This link of a sealed robot arm joins the roll joint to the bending wrist. Distances run forward from its rear face and outward from the roll axis.

1. Rear: a 70 mm hub enters 2 mm, with six M4 screws on a 58 mm circle. Cables come through its 47 mm bore.
2. Wrist axis: level, 200 mm forward. The wrist is 65 mm wide and swings between two supports.
3. Left support: a drive with a 48 mm body and six M3 screws on 56 mm. Right: a 32 mm sleeve with four M3 on 40 mm. Both flanges seat 40 mm out.
4. Two 40 mm square motors lie crosswise, 53 and 99.5 mm forward; their plates also seat 40 mm out.
5. Covers close the sides at 50 mm and the top at 46 mm. Under the top cover, a cable clamp 48 mm forward and the gripper's port block 100 mm forward seat 39.5 mm up, each on two M3 screws 57 mm apart. A 50 mm sealing cap closes the wall toward the wrist. 4 mm pins, which set the joints' origins, enter the rear face and the left support.
6. Bending to 82 N m, twist to 34 N m.
7. Oil mist; 800 a year.

A hollow box that ends in a fork, with bosses for three covers, is a casting's job. At 800 a year I choose sand casting in A356, with one core and the parting at mid-height, and mill it from five sides.

The fork's gap is 68 mm, which leaves the wrist 1.5 mm a side. As-cast faces can't hold that, so they carry stock and are milled. The walls are 6 mm at the bearing seats, about 7 mm underneath and 8 mm on top.

The motors' axes are 46.5 mm apart, so 6.5 mm stays free between their cases. Each goes in from its own side through a window 46 mm high. A top window of 88 × 50 mm gives access to cables and plugs.

At the rear, six M4 threads run through an 8 mm web. Under 82 N m the worst screw sees 4 × 82 / (6 × 0.058) = 940 N, well within an M4's reach. O-ring grooves at the hub and both supports keep the mist out there. The rest needs gaskets under the covers, a cap pressed into the front wall's 50 mm bore, a plug in the left support's pin hole, and thread locker on the supports' ten M3 screws, whose threads run through into the gap.

The model, in CadQuery:

```python
"""Forearm. x runs forward, y to the left and z up, from a point on the roll axis 135 mm behind the rear face.

J4 is the roll joint, J5 the wrist's bend and J6 the turn of the tool flange.
"""

import math
import cadquery as cq

FOREARM = 335
ORIGIN_POSE = {"J4": -20}  # where a pin enters the origin hole
PITCH = {4: 0.7}
LEAD_IN = 0.5
ORIGIN_PIN = 4
STOCK = 2  # left on castings for machining
DRAFT = 1.1
PRINT = 22  # length of a core print
REGISTER = 2  # depth to which the hub enters the rear face
RIM = 5.5  # wall of a cast pan under a cover
GLAND_WIDE = 2
GLAND_DEEP = 1.15
SLOT_TRAVEL = 2  # each way, to tighten a belt
J5_UNIT_FLANGE, WRIST_UNIT_BODY, J5_UNIT_PCD = 64, 48, 56
BELT_PITCH, PULLEY = 3, 30  # both pulleys of a belt have the same teeth
J5_BELT, J6_BELT = 128, 97  # teeth


def centres(teeth):
    """The distance between the pulleys at which the belt is tight."""
    return BELT_PITCH * (teeth - PULLEY) / 2


J4_SEAL_BORE = 70
HUB_GLAND = 66
MOTOR_WINDOW, PLATE_SCREW = 23, 29  # half width of the way in for a small motor; half spacing of its plate's screws
SECTION_HALF = 50
SECTION_CROWN = 7
ROLL_SEAM, ROLL_GAP = 134, 1
ROLL_PIN = (29.5, -52)
J4_HUB_BORE = 47
J4_HUB_PCD = 58
FOREARM_REAR, FOREARM_WEB, FORK_HALF = ROLL_SEAM + ROLL_GAP, 264, 34
FORK_STOCK, FORK_CORNER = 3, 10.5  # the fork's flanks are milled
FOREARM_ROOM = (145, 257, 38)  # from x, to x, half height
FOREARM_SEAT = 40
SIDE_COVER_REAR = 147
NOSE_R = SECTION_HALF - SECTION_CROWN
RIGHT_NOSE_R = 28
RIGHT_TAPER_FROM = 270
FOREARM_SCREWS = {
    1: [(155, 35), (155, -35), (273, 35), (273, -35), (372, 0)],
    -1: [(155, 35), (155, -35), (270, 35), (270, -35), (312, 25.5), (312, -25.5)],
}
EDGE_BOSSES, EDGE_BOSS = {1: (257,), -1: (155, 257)}, (42.5, 11, 46.5)  # x on top and underneath; y, diameter, level
FORK_MARK = (FOREARM, 40)  # a small hole in the left fork's top
TOP_SEAT = 46
TOP_HALF = 37.5
TOP_SCREWS = ((154, 31), (255, 31))
TOP_WINDOW = (163, 251, 25)
WEB_CAP = (50, 6)
LEDGE_LEVEL, LEDGE_UNDER, LEDGE_SCREW, LEDGE_POCKET = 39.5, 33, 28.5, (10, 32.5)  # beside the top window, for the roll saddle and the port block; half sizes
LEDGES = [183, 235]
WRIST_PIN, PIN_PLUG = -39, 7  # from the wrist centre; head of the plug that closes the fork's hole
SLEEVE_FLANGE, SLEEVE_PILOT, SLEEVE_PCD = 48, 32, 40


def circle_of(pcd, count, start=0, about=(0, 0)):
    angles = [math.radians(start + 360 * k / count) for k in range(count)]
    return [(about[0] + pcd / 2 * math.cos(a), about[1] + pcd / 2 * math.sin(a)) for a in angles]


def over_and_under(*spots):
    return [(u, side * v) for u, v in spots for side in (1, -1)]


def rounded(u0, u1, v0, v1, r):
    """The four corner discs of a rectangle."""
    return [(u1 - r, v0 + r, r), (u1 - r, v1 - r, r), (u0 + r, v1 - r, r), (u0 + r, v0 + r, r)]


def prism(plane, discs, start, end, inset=0, draft=None):
    """The outline of a band laid anticlockwise round discs (u, v, radius), extruded between two levels; with draft it narrows toward its end."""
    way = -1 if plane == "XZ" else 1
    discs = [(u, v, r - inset) for u, v, r in discs]
    runs = []
    for (u0, v0, r0), (u1, v1, r1) in zip(discs, discs[1:] + discs[:1]):
        out = math.atan2(v1 - v0, u1 - u0) - math.acos((r0 - r1) / math.hypot(u1 - u0, v1 - v0))
        c, s = math.cos(out), math.sin(out)
        runs.append(((u0 + r0 * c, v0 + r0 * s), (u1 + r1 * c, v1 + r1 * s)))
    band = cq.Workplane(plane).workplane(offset=way * start).moveTo(*runs[0][0])
    for (_, b), (c, _) in zip(runs, runs[1:] + runs[:1]):
        band = band.lineTo(*b).tangentArcPoint(c, relative=False)
    return band.close().extrude(way * (end - start), taper=draft)


def block(x0, x1, y0, y1, z0, z1):
    return cq.Workplane("XY", origin=(x0, y0, z0)).box(x1 - x0, y1 - y0, z1 - z0, centered=False)


def rods(plane, spots, d, start, end):
    """Rods square to a plane, between two levels."""
    way = -1 if plane == "XZ" else 1
    return cq.Workplane(plane).workplane(offset=way * start).pushPoints(spots).circle(d / 2).extrude(way * (end - start))


def lead_in(d, mouth, inward):
    """The chamfer at the mouth of a bore."""
    return cq.Solid.makeCone(d / 2 + LEAD_IN, d / 2, LEAD_IN, cq.Vector(*mouth), cq.Vector(*inward))


def tap(part, plane, spots, m, mouth, floor):
    """Blind threads, with the drill's run-out under them."""
    run_out = math.copysign(2 * PITCH[m], floor - mouth)
    part = part.cut(rods(plane, spots, m, mouth, floor))
    return part.cut(rods(plane, spots, m - PITCH[m], mouth, floor + run_out))


SMALL_PLATE = [(4, -PLATE_SCREW, 7), (16, -16, 7), (16, 16, 7), (4, PLATE_SCREW, 7), (-4, PLATE_SCREW, 7), (-16, 16, 7), (-16, -16, 7), (-4, -PLATE_SCREW, 7)]
PLATE_POCKET = [(u + math.copysign(SLOT_TRAVEL, u), v, r + 0.5) for u, v, r in SMALL_PLATE]

J5_AXIS = (FOREARM, 0)
WRIST_MOTOR_X = {1: FOREARM - centres(J5_BELT), -1: FOREARM - centres(J6_BELT)}  # pitch motor on the left, roll motor on the right
FOREARM_PANS = {
    1: [(SIDE_COVER_REAR + 7, 7 - NOSE_R, 7), (FOREARM, 0, NOSE_R), (SIDE_COVER_REAR + 7, NOSE_R - 7, 7)],
    -1: [(SIDE_COVER_REAR + 7, 7 - NOSE_R, 7), (RIGHT_TAPER_FROM, 20 - NOSE_R, 20), (FOREARM, 0, RIGHT_NOSE_R), (RIGHT_TAPER_FROM, NOSE_R - 20, 20), (SIDE_COVER_REAR + 7, NOSE_R - 7, 7)],
}
J5_SEATS = {1: (J5_UNIT_FLANGE + 0.5, WRIST_UNIT_BODY), -1: (SLEEVE_FLANGE + 0.5, SLEEVE_PILOT)}  # spot face, bore
J5_BOLTS = {1: circle_of(J5_UNIT_PCD, 6, 30, J5_AXIS), -1: circle_of(SLEEVE_PCD, 4, 45, J5_AXIS)}
FORK_GAP = rounded(FOREARM_WEB + 2, FOREARM + SECTION_HALF + 2 * FORK_CORNER, -FORK_HALF, FORK_HALF, FORK_CORNER)
TOP_FLAT = rounded(SIDE_COVER_REAR - 0.5, FOREARM_WEB + 8, -TOP_HALF - 7, TOP_HALF + 7, 8)


def forearm_outside():
    half = SECTION_HALF + 2 * STOCK
    side_r = SECTION_HALF - SECTION_CROWN * (half / SECTION_HALF) ** 2
    rear = FOREARM_REAR - 20
    length = FOREARM - rear
    body = (
        cq.Workplane("XZ", origin=((FOREARM + rear) / 2, half, 0))
        .slot2D(length + 2 * side_r, 2 * side_r)
        .workplane(offset=half)
        .slot2D(length + 2 * SECTION_HALF, 2 * SECTION_HALF)
        .workplane(offset=half)
        .slot2D(length + 2 * side_r, 2 * side_r)
        .loft()
    )
    y, d, level = EDGE_BOSS
    for way, row in EDGE_BOSSES.items():
        bosses = (
            cq.Workplane("XY", origin=(0, 0, NOSE_R))
            .pushPoints(over_and_under(*((x, y) for x in row)))
            .circle(d / 2)
            .extrude(level - NOSE_R, taper=10)
        )
        body = body.union(bosses if way > 0 else bosses.mirror("XY"))
    body = body.cut(block(RIGHT_TAPER_FROM, 2 * FOREARM, -60, 0, -60, 60).cut(prism("XZ", FOREARM_PANS[-1], -61, 1, -0.3)))
    # the fork's gap, with stock on its flanks, drafted from the parting plane
    gap = prism("XY", rounded(FOREARM_WEB, 2 * FOREARM, FORK_STOCK - FORK_HALF, FORK_HALF - FORK_STOCK, 5), -60, 0, -60 * math.tan(math.radians(DRAFT)), DRAFT)
    body = body.cut(gap).cut(gap.mirror("XY"))
    return body.intersect(block(FOREARM_REAR, 2 * FOREARM, -SECTION_HALF, SECTION_HALF, -60, 60))


def forearm_room():
    start, end, high = FOREARM_ROOM
    ledges = (
        cq.Workplane("XY", origin=(0, 0, (LEDGE_UNDER + high) / 2))
        .pushPoints(over_and_under(*((x, (TOP_WINDOW[2] + FORK_HALF) / 2) for x in LEDGES)))
        .box(2 * LEDGE_POCKET[0] + 4, FORK_HALF - TOP_WINDOW[2], high - LEDGE_UNDER)
    )
    room = (
        prism("YZ", [(0, -5, high), *rounded(-FORK_HALF, FORK_HALF, -high, high, 2)], start, end)
        .cut(rods("XY", over_and_under(*TOP_SCREWS), 11, high - 2.8, high + 1))
        .cut(ledges)
        .union(rods("YZ", [(0, 0)], J4_HUB_BORE, FOREARM_REAR - PRINT, start + 1))
        .union(rods("YZ", [(0, 0)], WEB_CAP[0] - 2 * STOCK, end - 1, FOREARM_WEB + 12))
        .union(prism("XY", rounded(*TOP_WINDOW[:2], -TOP_WINDOW[2], TOP_WINDOW[2], 8), high - 1, SECTION_HALF + PRINT))
        .union(prism("XZ", rounded(WRIST_MOTOR_X[1] - MOTOR_WINDOW, end - 0.5, -MOTOR_WINDOW, MOTOR_WINDOW, 7), -SECTION_HALF, SECTION_HALF))
    )
    for side in (1, -1):
        bosses = rods("XZ", FOREARM_SCREWS[side], 12, side * FORK_HALF, side * (SECTION_HALF + 2 * STOCK))
        pan = prism("XZ", FOREARM_PANS[side], side * (FOREARM_SEAT + STOCK), side * (SECTION_HALF + PRINT), RIM - 0.5)
        room = room.union(pan.cut(bosses))
        room = room.union(rods("XZ", [J5_AXIS], J5_SEATS[side][1] - 2 * STOCK, side * (FORK_HALF - 8), side * SECTION_HALF))
    return room


forearm = (
    forearm_outside()
    .cut(forearm_room())
    .cut(prism("XY", FORK_GAP, -60, 60))
    .cut(rods("YZ", [(0, 0)], J4_SEAL_BORE, FOREARM_REAR, FOREARM_REAR + REGISTER))
    .cut(lead_in(J4_SEAL_BORE, (FOREARM_REAR, 0, 0), (1, 0, 0)))
    .cut(rods("YZ", [(0, 0)], WEB_CAP[0], FOREARM_WEB + 2, FOREARM_WEB - WEB_CAP[1] + 1))
    .cut(prism("XY", TOP_FLAT, TOP_SEAT, SECTION_HALF + 1))
)
for x in LEDGES:
    pocket = rounded(x - LEDGE_POCKET[0], x + LEDGE_POCKET[0], -LEDGE_POCKET[1], LEDGE_POCKET[1], 3.5)
    forearm = forearm.cut(prism("XY", pocket, LEDGE_LEVEL, SECTION_HALF))

# the hub's O-ring groove and screws
forearm = forearm.cut(
    cq.Workplane("YZ", origin=(FOREARM_REAR, 0, 0))
    .circle((HUB_GLAND + GLAND_WIDE) / 2)
    .circle((HUB_GLAND - GLAND_WIDE) / 2)
    .extrude(REGISTER + GLAND_DEEP)
)
forearm = forearm.cut(rods("YZ", circle_of(J4_HUB_PCD, 6), 4, FOREARM_REAR + REGISTER, FOREARM_ROOM[0] + 0.5))

for side in (1, -1):
    spot, bore = J5_SEATS[side]
    seat, inside, outside = side * FOREARM_SEAT, side * (FORK_HALF - 1), side * (SECTION_HALF + 1)
    gland = side * (FOREARM_SEAT - 2.5)
    plate = [(u + WRIST_MOTOR_X[side], v, r) for u, v, r in PLATE_POCKET]
    forearm = (
        forearm.cut(rods("XZ", [J5_AXIS], spot, seat, outside))
        .cut(rods("XZ", [J5_AXIS], bore, seat, inside))
        .cut(lead_in(bore, (FOREARM, seat, 0), (0, -side, 0)))
        .cut(prism("XZ", plate, seat, outside))
        .cut(rods("XZ", [J5_AXIS], bore + 2 * GLAND_DEEP, gland - GLAND_WIDE / 2, gland + GLAND_WIDE / 2))
        .cut(rods("XZ", J5_BOLTS[side], 3, seat, side * (FORK_HALF - 0.5)))
        .cut(rods("XZ", over_and_under((WRIST_MOTOR_X[side], PLATE_SCREW)), 4, seat, side * (FORK_HALF - 0.5)))
    )
    forearm = tap(forearm, "XZ", FOREARM_SCREWS[side], 4, side * SECTION_HALF, side * (SECTION_HALF - 8.5))

forearm = forearm.cut(rods("XY", over_and_under(*((x, LEDGE_SCREW) for x in LEDGES)), 3, LEDGE_LEVEL, LEDGE_UNDER - 0.5))
forearm = tap(forearm, "XY", over_and_under(*TOP_SCREWS), 4, TOP_SEAT, TOP_SEAT - 6.6)

# reamed origin holes of the roll joint and the wrist
for d, depth in ((ORIGIN_PIN, 5), (ORIGIN_PIN - 0.2, 6)):
    pin = rods("YZ", [ROLL_PIN], d, FOREARM_REAR - 0.5, FOREARM_REAR + depth)
    forearm = forearm.cut(pin.rotate((0, 0, 0), (1, 0, 0), -ORIGIN_POSE["J4"]))
wrist_pin = [(FOREARM + WRIST_PIN, 0)]
forearm = forearm.cut(rods("XZ", wrist_pin, ORIGIN_PIN, FOREARM_SEAT + STOCK, FORK_HALF - 1.5))
forearm = forearm.cut(rods("XZ", wrist_pin, PIN_PLUG + 1, FOREARM_SEAT + STOCK + 0.5, FOREARM_SEAT + STOCK - 1))

forearm = forearm.cut(rods("XY", [FORK_MARK], 3, TOP_SEAT + 0.5, TOP_SEAT - 3))

result = forearm
```
